A robot's vacuum gripper is a hollow bar that needs closing at both ends.
- The bar's section is 150 × 60 mm, with 8 mm chamfers on the upper corners and 2 mm on the lower ones. Its walls are 3.5 mm thick and its floor 6 mm. It has four M5 threads, 13 mm deep, 67.5 mm each side of the middle and 12 and 51 mm below the top.
- A 1 mm rubber sheet, 0.8 mm when squeezed, lies between.
- Inside, the pressure falls up to 0.8 bar below the room's.
- The ends lead when the gripper moves sideways, and they will knock against cartons and pallet posts. They should protect the bar's edges and the rubber.
- Nothing may protrude that could catch film or a sleeve, and operators should see the ends clearly.
- 800 a year.

Knocks matter more here than vacuum. The vacuum presses the piece onto the bar with about 0.08 × 143 × 50 = 570 N, which helps the seal. So it is a solid block of 6061, 14 mm thick, more than the pressure needs. At about 0.35 kg each, the two ends take some 0.7 kg of payload in exchange for ends that do not dent.

The outline follows the bar but stands 1 mm proud all round, so a scrape meets this piece before the bar's edge or the rubber. With a square back this rim would be a step of 1 mm, 1.4 mm at the chamfered corners, which tumbling only blunts, so film that slides along the bar could catch on it. The play of the screws in their 5.5 mm holes can add 0.25 mm, which makes 1.7 mm. So the edge next to the rubber has a 2 mm chamfer all round: it starts below the bar's surface, and film rides up it. That still leaves over 2 mm of the bar's 3.5 mm walls to press on the rubber.

Four counterbores, 10 mm wide and 5 mm deep, take the M5 heads flush. Under them 9 mm remains, so a 20 mm screw reaches about 10 mm into the bar. The piece is milled from plate, which needs no mould, then tumbled to round its edges and anodised blue to be seen.

The part in FreeCAD (millimetres):

```python
"""Gripper end. It lies on the face that meets the rubber, z = 0, with the middle of the bar's top at the origin.
The y and z of BAR_PORTS are the bar's own, across and up; here they run along x and y."""

import FreeCAD as App
import Part
from FreeCAD import Vector

CLEAR = {2.5: 2.9, 3: 3.4, 4: 4.5, 5: 5.5, 6: 6.6, 8: 9, 10: 11, 12: 13.5, 16: 18}
BAR_WIDTH = 150
BAR_HEIGHT = 60
BAR_CHAMFER = 8
BAR_PORTS = tuple((y, z) for y in (-67.5, 67.5) for z in (-12, -51))
END_PIECE = 14


def chamfered(corners):
    """Corners (u, v) or (u, v, chamfer) as plain points."""
    points = []
    for k, corner in enumerate(corners):
        here = Vector(*corner[:2], 0)
        others = (corners[k - 1], corners[(k + 1) % len(corners)]) if len(corner) > 2 else ()
        points += [here + (Vector(*o[:2], 0) - here).normalize() * corner[2] for o in others] or [here]
    return points


def outline(corners):
    points = chamfered(corners)
    return Part.Face(Part.makePolygon(points + points[:1]))


def bar_outline(grow=0):
    half = BAR_WIDTH / 2 + grow
    return [(-half, -BAR_HEIGHT - grow, 2), (half, -BAR_HEIGHT - grow, 2), (half, grow, BAR_CHAMFER), (-half, grow, BAR_CHAMFER)]


END_WELL = (10, 5)
RIM_CHAMFER = 2  # next to the rubber; at the corners the rim stands up to 1.7 mm proud, with the screws' play


def end_plate(thickness, grow):
    plate = outline(bar_outline(grow)).extrude(Vector(0, 0, thickness))
    holes = [Part.makeCylinder(CLEAR[5] / 2, thickness + 2, Vector(y, z, -1)) for y, z in BAR_PORTS]
    return plate.cut(holes)


end = end_plate(END_PIECE, 1).Solids[0]
rim = [e for e in end.Edges if isinstance(e.Curve, Part.Line) and abs(e.CenterOfMass.z) < 1e-4]
end = end.makeChamfer(RIM_CHAMFER, rim)  # the outline only, not the holes
wells = [Part.makeCylinder(END_WELL[0] / 2, END_WELL[1] + 1, Vector(y, z, END_PIECE - END_WELL[1])) for y, z in BAR_PORTS]
end = end.cut(wells)

result = end
Part.show(result)
```
